Three of these walls go into each module cage, so 600,000 a year. Each separates two ports, ties roof to floor and helps to anchor the cage in its board. Modules 13.55 mm wide run in 14.0 mm ports and should be centred from about 38 mm back, where they meet their connectors.

Measure in mm from the port mouths and the floor's top face. The roof's inner face is at 8.95, the rear wall's at 48.45; all three sheets are 0.25 thick. Their slots are 0.4 wide. Floor: 1.4 long at 5.2, 2.2 at 11 and 21, 2.5 at 16 and 26, 2.4 at 31; the floor ends at 34. Roof: 2.4 at 7.8, 25.2 and 43.2, 2.5 at 16 and 34.4. Rear: 2.8 tall, centred 3.25 up. The floor's places for other walls have only a 2.2 slot at 26, and this one must not seat there.

The board's top face is at -0.5. It has plated holes of 0.95 to 1.05 at 11, 21, 31, 39 and 44, and a 0.90 hole at 34.8. No solder.

A flat stamping of 0.25 mm nickel silver does all of this: it leaves the ports their 14.0 mm and needs no plating to conduct.

Five tabs, three up, one down and one to the rear, leave the die straight with rounded corners, pass through their slots and are folded flat outside at assembly. Nothing then stands in the port. Flush keys, at 16 and 34.4 in the roof and at 16 and 26 in the floor, set the position along the port.

The two floor keys are 2.3 mm wide. They enter the 2.5 mm slots here but not a 2.2 mm one, so the wall cannot seat in a wrong place.

Five needle-eye pins, 1.2 mm across, squeeze into the plated holes, and their shoulders land on the board. A plain 0.8 mm post enters the 0.90 mm hole.

From 37.7 mm back, two lanced ramps of 3°, one to each side, stand out 0.14 mm to steer the modules. Four 1.3 mm vents let air pass between the ports.

The model, in CadQuery:

```python
"""Divider A.

x runs back from the port mouths, z up from the pin tips; the floor's top face is at z = 2.55.
"""

from math import cos, radians, sin, tan
import cadquery as cq

PORT_H = 8.95
LENGTH = 48.7
T, BEND_R, CORNER_R = 0.25, 0.2, 0.12  # body sheet, its inside radius, and the corners of its punches
OUT_R = BEND_R + T
FORM_R = 0.05  # at the roots of lances
SEAT = 2.05
UNDER = SEAT + T
FLOOR = UNDER + T
ROOF = FLOOR + PORT_H
BACK = LENGTH - T  # inner face of the rear wall
PIN_W, PIN_R, PIN_NECK, PIN_TIP, SHOULDER_W, SHOULDER_H = 1.35, 1, 0.75, 0.3, 2, 1  # a lozenge, its flanks rounded to 1.2 across
EYE_Z, EYE_L, EYE_W = 1.3, 1.6, 0.5  # the eye runs on past both places where the pin is as wide as its hole
POST_W, POST_BARB, POST_Z, POST_SLANT, POST_X = 0.8, 0.1, 0.6, 0.5, 34.8
ROW_A = [11, 21, 31, 39, 44]  # the needle-eye pins
VENT_D = 1.3
DIVIDER_VENT_X, DIVIDER_VENT_Z = [13.6 + 10.3 * i for i in range(4)], 7.5
TAB_W, SMALL_TAB_W, TAB_REACH, TAB_R = 2, 1, 0.9, 0.4
TAB_RISE = T + T / 2  # through one sheet, to the middle of the fold
KEY_W = 2.3
ROOF_TAB_X, ROOF_KEY_X = [7.8, 25.2, 43.2], [16, 34.4]
FOOT_X, FRONT_TAB_X = [16, 26], 5.2  # through the floor
REAR_TAB_Z = 5.8
PAD_W, PAD_L, PAD_RISE = 1.1, 2.6, 3  # a ramp that steers the module and gives to a wide one; free at its rear end
DIVIDER_PAD_X, DIVIDER_PAD_Z = 37.7, (4.9, 6.5)
WALL_FOOT = 2.9  # the post's upper end, inside the wall
X, Y, Z = cq.Vector(1, 0, 0), cq.Vector(0, 1, 0), cq.Vector(0, 0, 1)


def frame(origin, along, out):
    """The place of a strip that runs along one way and bends toward another."""
    return cq.Plane(origin=origin, xDir=along, normal=along.cross(out)).location


def bent_strip(start, corner, length, angle, width, radius):
    """Sheet that runs along x from start to a corner, then on by length at an angle, its width centred on z."""
    a = radians(angle)
    setback = (radius + T / 2) * tan(a / 2)
    bend = corner - setback
    outer = radius + T
    return (
        cq.Workplane("XY")
        .moveTo(start, -T / 2)
        .lineTo(bend, -T / 2)
        .tangentArcPoint((bend + outer * sin(a), radius + T / 2 - outer * cos(a)), relative=False)
        .polarLine(length - setback, angle)
        .polarLine(T, angle + 90)
        .polarLine(length - setback, angle + 180)
        .tangentArcPoint((bend, T / 2), relative=False)
        .lineTo(start, T / 2)
        .close()
        .extrude(width / 2, both=True)
    )


def tab(width, rise, reach):
    """A tab that stands out by rise and is folded over by reach."""
    return bent_strip(0, rise, reach, 90, width, BEND_R).edges("|X and >Y").fillet(TAB_R)


def keys(points, width):
    """Flush keys with rounded corners, centred on points in x and z."""
    return (
        cq.Workplane("XZ")
        .pushPoints(points)
        .rect(width, 2 * T)
        .extrude(T / 2, both=True)
        .edges("|Y")
        .fillet(CORNER_R)
    )


def shoulder():
    return (
        cq.Workplane("XZ")
        .moveTo(0, SEAT + SHOULDER_H / 2)
        .rect(SHOULDER_W, SHOULDER_H)
        .extrude(T / 2, both=True)
        .edges("|Y")
        .fillet(CORNER_R)
    )


def needle_pin():
    half = [(PIN_TIP / 2, 0), (PIN_W / 2, EYE_Z), (PIN_NECK / 2, SEAT)]
    eye = (
        cq.Workplane("XZ")
        .moveTo(0, EYE_Z)
        .ellipse(EYE_W / 2, EYE_L / 2)
        .extrude(T / 2, both=True)
    )
    return (
        cq.Workplane("XZ")
        .polyline(half + [(-x, z) for x, z in reversed(half)])
        .close()
        .extrude(T / 2, both=True)
        .edges("|Y and (>X or <X)")
        .fillet(PIN_R)
        .union(shoulder())
        .cut(eye)
    )


def post():
    """A plain post with a chisel point, and a barb on the other side."""
    w, heel = POST_W / 2, POST_Z + POST_SLANT
    outline = [(w, POST_Z), (w, WALL_FOOT), (POST_BARB - w, WALL_FOOT), (POST_BARB - w, heel + T + POST_BARB), (-w, heel + T), (-w, heel)]
    return (
        cq.Workplane("XZ")
        .polyline(outline)
        .close()
        .extrude(T / 2, both=True)
        .edges("|Y")
        .filter(lambda e: e.Center().z < heel + T / 2)
        .fillet(CORNER_R)
    )


# Each folded tab as its root in x and z, the way it stands, the way it folds, and its width
divider_tabs = [((x, ROOF), Z, -Y, TAB_W) for x in ROOF_TAB_X] + [
    ((FRONT_TAB_X, FLOOR), -Z, -Y, SMALL_TAB_W),
    ((BACK, REAR_TAB_Z), X, Y, TAB_W),
]

# The divider, with its flush keys and its pins
wall = (
    cq.Workplane("XZ")
    .moveTo(BACK / 2, (FLOOR + ROOF) / 2)
    .rect(BACK, PORT_H)
    .pushPoints([(x, DIVIDER_VENT_Z) for x in DIVIDER_VENT_X])
    .circle(VENT_D / 2)
    .extrude(T / 2, both=True)
    .edges("|Y and >X and >Z")
    .fillet(OUT_R)  # clears the bend between the roof and the rear wall
    .union(keys([(x, ROOF) for x in ROOF_KEY_X], KEY_W))
    .union(keys([(x, FLOOR) for x in FOOT_X], KEY_W))
    .union(post().translate((POST_X, 0, 0)))
)
pin = needle_pin()
for x in ROW_A:
    wall = wall.union(pin.translate((x, 0, 0)))

# Each pad is sheared from the sheet, and pushed out from its root
slot = cq.Workplane("XY").box(PAD_L, T, PAD_W, centered=(False, True, True))
pad = bent_strip(-T, 0, PAD_L, PAD_RISE, PAD_W, FORM_R)
for z, out in zip(DIVIDER_PAD_Z, (-Y, Y)):
    place = frame((DIVIDER_PAD_X, 0, z), X, out)
    wall = wall.cut(slot.val().moved(place)).union(pad.val().moved(place))

for (x, z), along, out, width in divider_tabs:
    lug = tab(width, TAB_RISE, TAB_REACH)
    wall = wall.union(lug.val().moved(frame((x, 0, z), along, out)))

result = wall
```
